The battery of an indoor robot stands outside the rear wall of its hull, with its cables led in through an opening, and needs a removable cover. Heights are from the floor, lengths from the hull's middle.

- Wall: leans in by 15° toward the floor. Its outer face is 303.7 mm back at a height of 412 and 242.7 mm back at 184.5. The opening is 276 mm wide and reaches up to 405.
- Fixing: M4 threads behind the wall, 157.5 mm to each side, at heights of 378 and 245.
- Battery with strap and handles: 266 mm wide, up to 404.5 high, back to 578.
- The strap's feet spread to 170 mm each side, below a height of 183.
- A separate flat panel, made to suit, closes the rear end.
- The cover pulls off straight to the rear and leaves the battery's terminals open from above.
- 10 a year.

The cover carries no load, so it is 1.52 mm 5052, which folds without cracking and welds well. One blank makes the lid, two sides and two feet. The rear end stays open for the welded panel, since a box this deep is awkward to fold from one piece.

It is 293 mm wide outside, which leaves 12 mm beside the strap and overlaps the opening. The lid's top is at 412, 6 mm clear over the handles. The sides end at 184.5, just above the strap's feet.

Each side's front edge follows the wall's slope, so a side is about 277 mm long at the top and 338 mm at the bottom. Along that edge a 23.5 mm foot turns outward and lies flat on the wall. Two 5 mm holes in each foot give the M4 screws some room against the welded frame. With four screws out, the whole cover draws off to the rear.

The model, in OpenSCAD:

```openscad
// Hatch. The battery's box. With it off, the battery is switched off, the lugs and the strap's four screws are undone from above, and it slides out on its tray, still strapped.
// The origin is the middle of the lid's rear edge, on its top face: 582 behind the hull's middle and 412 above the floor, with +y to the rear.

$fn = 96;

SKIN = 1.52;
BEND_R = 1.6;
TUBE = 25;
FRAME_HOLE = 5;  // in the skins, for M4 into the frame, which is drilled after welding
DECK_Y = 149;
DECK_Z = 636;
BROW_Z = 523;
NOSE_SLOPE = 31.5;
UNDERCUT = 15;
NOSE_LENGTH = (DECK_Z - BROW_Z) / sin(NOSE_SLOPE);
BROW_Y = DECK_Y + NOSE_LENGTH * cos(NOSE_SLOPE);
FRAME_X = 157.5;
TAIL_Y = 582;
HATCH_X = 146.5;
HATCH_Z = [184.5, 412];
HATCH_SCREWS = [[FRAME_X, -150], [FRAME_X, -288]];

low = HATCH_Z[0];
top = HATCH_Z[1];
lid = edge(top)[0] + 1;
bend = edge(top)[0] - 4;
lap = 5;  // the bends' legs, which run into the flat sheets

// The side's sloping edge at a height above the floor: how far it is ahead of the lid's rear edge, and below the lid.
function edge(z) = [TAIL_Y - BROW_Y + (BROW_Z - z) * tan(UNDERCUT) - SKIN / cos(UNDERCUT), top - z];

// A rectangle from the origin with its corner there rounded.
module rounded(r, w, h) {
    steps = $fn / 4;
    polygon(concat(
        [for (i = [0 : steps]) let (a = 180 + 90 * i / steps) [r + r * cos(a), r + r * sin(a)]],
        [[w, 0], [w, h], [0, h]]
    ));
}

// The section of a right-angled bend, with its outer corner at the origin.
module bent(w, h) {
    difference() {
        rounded(BEND_R + SKIN, w, h);
        translate([SKIN, SKIN]) rounded(BEND_R, w, h);
    }
}

module side() {
    back = BEND_R + SKIN;
    trim = [BEND_R / cos(UNDERCUT), 0];  // room for the foot's bend
    outline = [[0, back], [bend, back], [bend, 5], edge(top - 5) - trim, edge(low) - trim, [0, top - low]];
    translate([HATCH_X - SKIN, 0, 0])
        rotate([90, 0, 90])
            linear_extrude(SKIN) polygon(-outline);
}

// The flange that is screwed to the frame.
module foot() {
    start = edge(low + 6);
    translate([HATCH_X, -start[0], -start[1]])
        rotate([-UNDERCUT, 0, 0])
            linear_extrude((top - 10 - (low + 6)) / cos(UNDERCUT))
                translate([-SKIN, -SKIN]) bent(FRAME_X + TUBE / 2 - HATCH_X + SKIN, lap);
}

module screw_holes() {
    translate([0, -TAIL_Y, -top])
        rotate([0, 0, 180])
            translate([0, -BROW_Y, BROW_Z])
                rotate([90 + UNDERCUT, 0, 0])
                    for (s = [1, -1], p = HATCH_SCREWS)
                        translate([s * p[0], p[1], SKIN])
                            cylinder(d = FRAME_HOLE, h = 8, center = true);
}

module hatch() {
    flat_x = HATCH_X - BEND_R - SKIN;
    difference() {
        union() {
            translate([-flat_x, -lid, -SKIN]) cube([2 * flat_x, lid, SKIN]);
            for (m = [0, 1]) mirror([m, 0, 0]) {
                translate([HATCH_X, 0, 0])
                    rotate([90, 0, 0])
                        linear_extrude(bend) rotate(180) bent(lap, lap);
                side();
                foot();
            }
        }
        screw_holes();
    }
}

hatch();
```
